Inside a sealed transformer case, a taped ring coil of about 0.4 kg must not rattle or be pressed hard, since pressure harms its core.

- Six pads share the job, three equally spaced on each face of the ring.
- The gap between ring and case wall is 3.7 mm and can vary by 0.3 mm.
- The ring's face is 12 mm wide, centred on a radius of 41.5 mm, with edges rounded to about 3.5 mm.
- Each pad must stay in place while the case is closed over it.
- It works at up to 65 °C for the product's life and must resist flame.
- 300,000 pads a year.

A soft spring that fills an uncertain gap is best cut from sponge tape. Flame-retardant EPDM sponge suits the heat, and adhesive on both faces holds the pad to coil and case.

At 5 mm free thickness the pad is squeezed by (5 - 3.7) / 5 = 26%. If the gap grows to 4.0 mm, 20% remains. A 4 mm pad would then have no squeeze at all.

The pad is 8 mm across the ring's face and 20 mm along it. The width stays inside the 12 mm face and laps about 1.5 mm onto each rounded edge, where the sponge follows the curve. A plain rectangle can be cut off a roll with one stroke and no scrap, which matters at 300,000 a year.

The model, in OpenSCAD:

```openscad
// Foam pad.

$fn = 96;

foam_size = [8, 20];
foam_t = 5;

module pad() {
    linear_extrude(foam_t)
        square(foam_size, center = true);
}

pad();
```
